A 5 mm sensor lead runs over the top half of a small pulley on a ram's head, which rises and falls 760 mm. When the lead goes slack it must not jump out of the groove. Datum: pulley axis, and the flat steel face behind the pulley as z = 0.

- Pulley: 72 diameter, from z 6.1 to z 21.7; groove 8 wide, in the middle of its width.
- The lead runs on and off level with the axis, one side each.
- The axle's head, 31 diameter, stands out of the face round the axis.
- Two M5 screws already enter the face at 12 either side of the axis and 33 above it; the part may share them.
- Load: only the lead's own push, a few newtons.
- 150 a year, painted, indoors.

Two small fingers across the groove are enough, one near each point where the lead meets the pulley. I fold them from one piece of 1.9 mm DC01, laser cut, so no extra bracket or screw is needed.

The flat part lies on the steel face. A 33 mm hole clears the axle's head by 1 mm all round, and a tongue reaches up to the two M5 screws.

The tabs stand 25° above level on either side. They are 24 mm wide and 21.6 mm high, so they span the whole groove. Their inner faces are 37.5 mm from the axis: 1.5 mm off the pulley's rim in the middle and about 3.4 mm at the tabs' edges. A 5 mm lead cannot pass either gap, and the pulley still turns freely.

CAD program (FreeCAD, mm):

```python
"""Lead keeper."""

import FreeCAD as App
import Part
from FreeCAD import Vector
from math import sqrt

T2 = 1.9
T3 = 3.04
CLEAR = {3: 3.4, 4: 4.5, 5: 5.5, 6: 6.6, 8: 9, 10: 11, 12: 13.5}  # clearance holes for screws
SIDES = (1, -1)  # right, left


def bent(reach, high, thick, radius):
    """Section of a bent sheet in the XZ plane, with this inside radius."""
    x, z = reach - thick - radius, thick + radius  # centre of the bend

    def line(a, b):
        return Part.LineSegment(Vector(a[0], 0, a[1]), Vector(b[0], 0, b[1])).toShape()

    def bend(r, a, b):
        middle = Vector(x + r / sqrt(2), 0, z - r / sqrt(2))
        return Part.Arc(Vector(a[0], 0, a[1]), middle, Vector(b[0], 0, b[1])).toShape()

    return Part.Face(Part.Wire([
        line((0, 0), (x, 0)),
        bend(radius + thick, (x, 0), (reach, z)),
        line((reach, z), (reach, high)),
        line((reach, high), (reach - thick, high)),
        line((reach - thick, high), (reach - thick, z)),
        bend(radius, (reach - thick, z), (x, thick)),
        line((x, thick), (0, thick)),
        line((0, thick), (0, 0)),
    ]))


GUARD_SCREWS = [(s * 12, 33) for s in SIDES]
PIN_HEAD = 9
PULLEY_D = 72
PULLEY_W = 15.6
KEEPER_GAP, KEEPER_W, KEEPER_HUB, KEEPER_ANGLES = 1.5, 24, 50, (25, 155)  # two tabs shut the pulley's groove


def make_lead_keeper():
    """It lies on the steel face behind the pulley, under the two M5 screws; z runs along the pulley's axis and y is up."""
    reach, high = PULLEY_D / 2 + KEEPER_GAP + T2, PIN_HEAD - T3 + PULLEY_W
    tab = bent(reach, high, T2, T2)
    tab.translate(Vector(0, -KEEPER_W / 2, 0))
    tab = tab.extrude(Vector(0, KEEPER_W, 0))

    hub = Part.makeCylinder(KEEPER_HUB / 2, T2)
    x, y = GUARD_SCREWS[0][0] + 7, GUARD_SCREWS[0][1] + 7
    plate = Part.makeBox(2 * x, y, T2, Vector(-x, 0, 0))
    upright = [e for e in plate.Edges if e.BoundBox.ZLength > T2 / 2]
    plate = plate.makeFillet(6, upright)

    tabs = [tab.rotated(Vector(0, 0, 0), Vector(0, 0, 1), angle) for angle in KEEPER_ANGLES]
    keeper = hub.multiFuse([plate] + tabs).removeSplitter()

    holes = [Part.makeCylinder(CLEAR[5] / 2, T2 + 2, Vector(px, py, -1)) for px, py in GUARD_SCREWS]
    holes.append(Part.makeCylinder(33 / 2, T2 + 2, Vector(0, 0, -1)))  # round the axle's head
    for hole in holes:
        keeper = keeper.cut(hole)
    return keeper.removeSplitter()


result = make_lead_keeper()
Part.show(result)
```
